One piece must carry camera, spray lance and suction wand on a robot's cleaning tool. Datum: centre of the robot's flange face, z outward, x toward the camera.

- It is clamped between the flange and a tool body, both 63 mm across, with 6 mm between them. The body's edge on this side has a 1.5 mm chamfer. Four M6 bolts on a 50 mm circle, at 45°, and a 6 mm pin at x 25 pass through. So does the body's 31.5 mm spigot.
- Two M3 threads in the body, on the 50 mm circle at 110° and 290°, keep the tool together off the robot.
- Camera: back on z 6, M3 threads at x 81, y ±22.5.
- Lance: 10 mm stem at y 44.
- Wand: flat top at x -45, M4 threads at z 24 and 70. The tool body reaches z 34.

The wand's tip, at z 280, may be pushed sideways with 60 N. Expect water and detergent. 120 a year.

Flange, tool body, camera and lance share one plane and the wand stands square to it, so a single plate with one bend holds all. 5052-H32 bends well and stands detergent. The sheet is 6 mm, the gap it has to fill.

The wand's leg lies between x -45 and -39, which leaves 7.5 mm to the tool body. It is 44 mm wide. At its first screw hole the push gives 60 × 256 = 15,400 N mm on a section modulus of 237 mm³, or 65 MPa, about a third of the alloy's yield. The inner bend radius is 9 mm, 1.5 times the thickness. The bend thus starts at x -30, where the body's chamfer clears it.

The disc's rim meets the leg's edges at x -22.5, 7.5 mm short of the bend. An arm 20 mm wide leads to the camera's pad, and an ear 22 mm wide to the lance.

Bolt, pin and screw holes are drilled after bending, so scatter in the bend's place does not shift the wand. Scatter in its angle does: 1° moves the wand's tip by about 5 mm, so the leg is set square before drilling. The two M3 screws are countersunk, since the flange lies flat on that face.

The model, in FreeCAD:

```python
"""Tool bracket. One plate under the tool body that carries camera, spray lance and wand."""

import math

import FreeCAD as App
import Part
from FreeCAD import Vector

CLEAR = {2: 2.4, 2.5: 2.9, 3: 3.4, 4: 4.5, 5: 5.5, 6: 6.6, 8: 9, 10: 11}
SUNK_HEAD, SINK = 2.24, 0.06  # ISO 10642: head, and its depth under the face, in thread diameters
FLANGE_D = 63
# a bolt ring: d, count, circle
ISO_BOLTS, ISO_RECESS, ISO_PIN = (6, 4, 50), 31.5, 6  # ISO 9409-1-50-4-M6
BRACKET_T = 6
BRACKET_LEG = 44
CAMERA_X = 81
CAMERA_PITCH = 45
BRACKET_SCREWS, BRACKET_SCREW_TURN = (3, 2, 50), 110  # keep the tool in one piece when it is off the arm
LANCE_Y = 44
LANCE_D = 10
WAND_TOP = -45
WAND_BOLTS = (24, 70)


def ring(bolts, start=0.0):
    """Places on a bolt ring."""
    d, count, circle = bolts
    angles = [math.radians(start + 360 * k / count) for k in range(count)]
    return [Vector(circle / 2 * math.cos(a), circle / 2 * math.sin(a), 0) for a in angles]


def drill(d, at, way=Vector(0, 0, 1)):
    """What a hole through the sheet takes out, from its face at this place."""
    return Part.makeCylinder(d / 2, BRACKET_T + 2, at - way, way)


def sunk(d, at):
    """What a countersunk hole takes out, with its mouth on the underside."""
    core = CLEAR[d]
    mouth = (SUNK_HEAD + 2 * SINK) * d
    sink = (mouth - core) / 2
    head = Part.makeCone(mouth / 2 + 0.3, core / 2, sink + 0.3, at - Vector(0, 0, 0.3))
    shank = Part.makeCylinder(core / 2, BRACKET_T + 1 - sink, at + Vector(0, 0, sink))
    return head.fuse(shank)


def bent_sheet(thickness, radius):
    """The wand's leg and its foot under the plate, bent from one sheet."""
    y = -BRACKET_LEG / 2
    top, foot = WAND_BOLTS[1] + 14, -20
    outer = radius + thickness
    cx, cz = WAND_TOP + outer, outer  # centre of the bend
    c = math.sqrt(0.5)

    def at(x, z):
        return Vector(x, y, z)

    edges = [
        Part.LineSegment(at(WAND_TOP, top), at(WAND_TOP, cz)),
        Part.Arc(at(WAND_TOP, cz), at(cx - outer * c, cz - outer * c), at(cx, 0)),
        Part.LineSegment(at(cx, 0), at(foot, 0)),
        Part.LineSegment(at(foot, 0), at(foot, thickness)),
        Part.LineSegment(at(foot, thickness), at(cx, thickness)),
        Part.Arc(at(cx, thickness), at(cx - radius * c, cz - radius * c), at(WAND_TOP + thickness, cz)),
        Part.LineSegment(at(WAND_TOP + thickness, cz), at(WAND_TOP + thickness, top)),
        Part.LineSegment(at(WAND_TOP + thickness, top), at(WAND_TOP, top)),
    ]
    section = Part.Face(Part.Wire([e.toShape() for e in edges]))
    return section.extrude(Vector(0, BRACKET_LEG, 0))


def tool_bracket_holes():
    """Those that are drilled after bending."""
    holes = [drill(CLEAR[ISO_BOLTS[0]], p) for p in ring(ISO_BOLTS, 45)]
    holes.append(drill(ISO_PIN + 0.05, Vector(ISO_BOLTS[2] / 2, 0, 0)))
    holes += [drill(CLEAR[3], Vector(CAMERA_X, side * CAMERA_PITCH / 2, 0)) for side in (-1, 1)]
    holes += [drill(CLEAR[4], Vector(WAND_TOP, 0, z), Vector(1, 0, 0)) for z in WAND_BOLTS]
    holes += [sunk(BRACKET_SCREWS[0], p) for p in ring(BRACKET_SCREWS, BRACKET_SCREW_TURN)]
    return holes


drilled = True

flange = Part.makeCylinder(FLANGE_D / 2, BRACKET_T)
flange = flange.cut(Part.makeBox(10, FLANGE_D + 2, BRACKET_T + 2,
                                 Vector(-ISO_BOLTS[2] / 2 - 10, -FLANGE_D / 2 - 1, -1)))  # short of the bend

camera_arm = Part.makeBox(CAMERA_X, 20, BRACKET_T, Vector(0, -10, 0))
camera_width = CAMERA_PITCH + 16
camera_plate = Part.makeBox(20, camera_width, BRACKET_T, Vector(CAMERA_X - 10, -camera_width / 2, 0))
corners = [e for e in camera_plate.Edges if e.BoundBox.ZLength > BRACKET_T / 2]
camera_plate = camera_plate.makeFillet(4, corners)

lance_arm = Part.makeBox(22, LANCE_Y, BRACKET_T, Vector(-11, 0, 0))
lance_end = Part.makeCylinder(11, BRACKET_T, Vector(0, LANCE_Y, 0))

bracket = flange.multiFuse([camera_arm, camera_plate, lance_arm, lance_end,
                            bent_sheet(BRACKET_T, 1.5 * BRACKET_T)]).removeSplitter()

bracket = bracket.cut(drill(ISO_RECESS + 0.4, Vector(0, 0, 0)))
bracket = bracket.cut(drill(LANCE_D + 0.4, Vector(0, LANCE_Y, 0)))
if drilled:
    for hole in tool_bracket_holes():
        bracket = bracket.cut(hole)

result = bracket.removeSplitter()
Part.show(result)
```
